The last gear of a valve actuator turns the output shaft by 90 degrees in 35 s and also ends the stroke. Angles count from the x axis, anticlockwise; heights from the lower gear plate.

- Pinion: 13 teeth, module 2, shifted +0.3 module, teeth from 4 to 18 mm high. Its axis lies 73 mm from the output axis, at 108 degrees.
- Ratio: 60 to 13.
- Shaft: 23.9 mm square with corners turned to 30 mm. A collar carries the gear at 5 mm, and a washer holds it at 16.5 mm.
- Two stop pads, 20 mm across, centred 48 mm from the axis. Their faces lie on radial lines at 3 degrees (valve shut) and 213 degrees (open), each adjustable by 3 degrees.
- Torque: up to 127 Nm, at the teeth and against a pad.
- Greased for life, -20 to 50 °C.
- Yearly need: 3,000.

A quarter turn uses only part of a 60-tooth wheel, and a full wheel would have no edges to stop on. So this is a 120 degree wedge with 20 teeth. At either end of the stroke 15 degrees of teeth remain past the pinion, more than the 3 degrees of adjustment.

Both flanks are radial and meet the pads squarely. They are cut through tooth gaps, so the end teeth stay whole. Fillets of 8 mm lead into the hub and end 32 mm from the axis, inside the pads' inner edge at 38 mm.

The teeth carry 127 / 0.06 = 2,120 N over 11.5 mm of width. I estimate 400 MPa at the tooth roots, still to be tested; 42CrMo4 yields near 650. A shift of -0.3 module balances the pinion's and keeps the 73 mm distance.

The 50 mm hub leaves 8.9 mm behind the corners of the 24 mm square. The flat blank is laser cut, broached and hobbed, then nitrided against wear.

The part in CadQuery (millimetres):

```python
"""Sector, turned as with the valve shut; z = 0 is its underside, 5 mm above the lower gear plate."""

from math import acos, asin, cos, degrees, pi, radians, sin, tan
import cadquery as cq

WHEEL_TEETH, SHIFT, BACKLASH = 60, 0.3, 0.08
MODULES = (2, 1.25, 1, 1, 0.8, 0.6)
WHEEL_Z = ((5, 16.5), (18, 26), (27, 32), (33, 38), (27, 32), (33, 37))
SECTOR_FLANKS = (3, 123)
SECTOR_SQUARE = 24
HUB_R = SECTOR_SQUARE + 1
HUB_FILLET = 8


def polar(r, angle):
    return r * cos(radians(angle)), r * sin(radians(angle))


def tip_diameter(stage, teeth):
    return MODULES[stage] * (teeth + 2 - 2 * SHIFT)


def half_tooth(stage, teeth, r):
    """Half the angle of an involute tooth of 20 degrees at radius r."""
    m, angle = MODULES[stage], radians(20)
    base = m * teeth / 2 * cos(angle)
    roll = acos(min(base / r, 1))
    return degrees((pi / 2 - 2 * SHIFT * tan(angle) - BACKLASH / m) / teeth + tan(angle) - angle - tan(roll) + roll)


def sector_outline(stage, teeth):
    """A wedge of the toothed rim on a hub; its flanks meet the stop pads."""
    tip = tip_diameter(stage, teeth) / 2
    root = tip - 2.25 * MODULES[stage]
    radii = (root, (root + tip) / 2, tip)
    halves = [half_tooth(stage, teeth, r) for r in radii]
    first, last = SECTOR_FLANKS
    pitch = 360 / teeth

    # the flanks lie in the middle of tooth gaps
    outline = cq.Workplane("XY").moveTo(*polar(root, first))
    angle = first
    for i in range(round((last - first) / pitch)):
        middle = first + (i + 0.5) * pitch
        rise = [polar(r, middle - half) for r, half in zip(radii, halves)]
        fall = [polar(r, middle + half) for r, half in zip(radii, halves)]
        outline = (
            outline
            .threePointArc(polar(root, (angle + middle - halves[0]) / 2), rise[0])
            .threePointArc(rise[1], rise[2])
            .threePointArc(polar(tip, middle), fall[2])
            .threePointArc(fall[1], fall[0])
        )
        angle = middle + halves[0]
    outline = outline.threePointArc(polar(root, (angle + last) / 2), polar(root, last))

    # hub, with fillets to both flanks
    turn = degrees(asin(HUB_FILLET / (HUB_R + HUB_FILLET)))
    reach = (HUB_R + HUB_FILLET) * cos(radians(turn))
    return (
        outline
        .lineTo(*polar(reach, last))
        .tangentArcPoint(polar(HUB_R, last + turn), relative=False)
        .threePointArc(polar(HUB_R, (first + last) / 2 + 180), polar(HUB_R, first - turn))
        .tangentArcPoint(polar(reach, first), relative=False)
        .close()
    )


thickness = WHEEL_Z[0][1] - WHEEL_Z[0][0]

square = (
    cq.Workplane("XY")
    .rect(SECTOR_SQUARE, SECTOR_SQUARE)
    .extrude(thickness)
    .edges("|Z")
    .fillet(2)
)

sector = sector_outline(0, WHEEL_TEETH).extrude(thickness).cut(square)

result = sector
```
